- Cross bar at the end of a shelf level on a mobile robot. It joins two uprights and holds what lies beside and below it.
- The uprights are 30 mm wide, stand 376 mm apart, and have an 8 mm slot in the faces toward this bar.
- Inner face: the edge of a 4 mm shelf plate enters at mid-height, 7 mm deep, in a rubber strip 8.2 mm wide and 8.5 mm deep.
- Underside: either a 4 mm end panel enters in the same way on the middle line, or a control box hangs from two M6 screws, 64 mm apart.
- Load: up to half of a plate's 25 kg, spread along the bar.
- People handle the shelf all day, so the top should be smooth.
- A damaged bar has to be replaceable with a hex key. 1,800 a year.

Two faces need slots and two don't, so the bar is a 30 × 30 mm extruded profile, open toward the plate and downward, and closed on top and outside. The same lower slot takes the panel's strip or the nuts for the control box. Sawn to 376 mm, it fits between the uprights.

Strength hardly matters: 125 N gives a moment of 125 × 376 / 8 = 5.9 Nm, which the 2.2 mm outer walls alone carry with under 5 MPa.

Each end is held by a hidden connector. An M6 anchor bolt lies in the 6.8 mm core hole and reaches a nut in the upright's slot; a screw in a cross barrel draws it tight. The barrel sits in an 11 mm hole, 17 mm from the end and 23 mm deep. I drill it from the outer face, because the inner face and the underside are taken and the key can still get there on a finished shelf.

The model, in build123d:

```python
"""Head rail. It lies along Z, with the origin at its middle, +X toward the shelf plate and +Y up."""

import math
from build123d import *

LEFT = (1, 0, 0)
PROFILE, SLOT_W, SLOT_LIP, SLOT_DEPTH, CORE_HOLE, POST_ROUND = 30, 8.2, 2.2, 8.5, 6.8, 26
POST_HOLLOWS, HOLLOW_ARC = (199, 245), 6  # degrees along a post's round face, a lip's thickness clear of its slots
SHELF_W = 436
SHELF_L = 700
SHORT_RAIL = SHELF_W - 2 * PROFILE
LONG_RAIL = SHELF_L - 2 * PROFILE
BARREL_D, BARREL_AT, BARREL_DEPTH = 11, 17, 23


def tan(degrees):
    return math.tan(math.radians(degrees))


def facing(origin, z, x=None):
    """A place at origin whose Z points along z."""
    return Location(Plane(origin, x_dir=x, z_dir=z))


def half_section(*points):
    """The section of a round piece, from (diameter, z) points."""
    with BuildSketch(Plane.XZ) as section:
        with BuildLine():
            Polyline(*[(d / 2, z) for d, z in points], close=True)
        make_face()
    return section.sketch


def drilled(diameter, depth):
    """The section of a blind hole down from z = 0, with the point of a 118 degree drill."""
    return (0, 0), (diameter, 0), (diameter, -depth), (0, -depth - diameter / 2 / tan(59))


def sink(place, points):
    """Takes away a round hole of that section at a place."""
    revolve(place * half_section(*points), Axis(place), mode=Mode.SUBTRACT)


def profile_section(slots, rounded=False):
    """Slots are open toward these angles from +X; behind the closed faces they are hollows."""
    face = PROFILE / 2
    lip, root = face - SLOT_LIP, face - SLOT_DEPTH
    with BuildSketch() as section:
        Rectangle(PROFILE, PROFILE)
        corners = section.vertices().sort_by(Axis((0, 0, 0), (1, 1, 0)))
        fillet(corners[1:], 2)
        fillet(section.vertices().sort_by_distance(corners[0])[0], POST_ROUND if rounded else 2)
        Circle(CORE_HOLE / 2, mode=Mode.SUBTRACT)
        for angle in slots if rounded else (0, 90, 180, 270):
            Polygon((root, -4.5), (10.2, -8.2), (lip, -8.2), (lip, 8.2), (10.2, 8.2), (root, 4.5), align=None, rotation=angle, mode=Mode.SUBTRACT)
        with Locations(*[Rot(0, 0, angle) * Pos(face, 0) for angle in slots]):
            Rectangle(2 * SLOT_LIP + 1, SLOT_W, mode=Mode.SUBTRACT)
        if rounded:
            for start in POST_HOLLOWS:
                SlotArc(CenterArc((POST_ROUND - face, POST_ROUND - face), POST_ROUND - 5, start, HOLLOW_ARC), 5, mode=Mode.SUBTRACT)
    return section.sketch


RAILS = {"base": (LONG_RAIL, (0,), 270), "long": (LONG_RAIL, (0,), 270),
         "cross": (SHORT_RAIL, (0,), 270), "sill": (SHORT_RAIL, (0, 90), 270), "head": (SHORT_RAIL, (0, 270), 180)}


def rail_ends(kind):
    """A place on each end face: Z into the rail, X toward the mouth of the connector's hole."""
    length, _, side = RAILS[kind]
    return [Rot(0, 0, side) * Rot(turn, 0, 0) * Pos(0, 0, -length / 2) for turn in (0, 180)]


def barrel_mouths(kind):
    return [end * facing((PROFILE / 2, 0, BARREL_AT), LEFT) for end in rail_ends(kind)]


kind = "head"

length, slots, _ = RAILS[kind]
with BuildPart() as bar:
    extrude(profile_section(slots), length / 2, both=True)
    for mouth in barrel_mouths(kind):
        sink(mouth, drilled(BARREL_D, BARREL_DEPTH))

result = bar.part
```
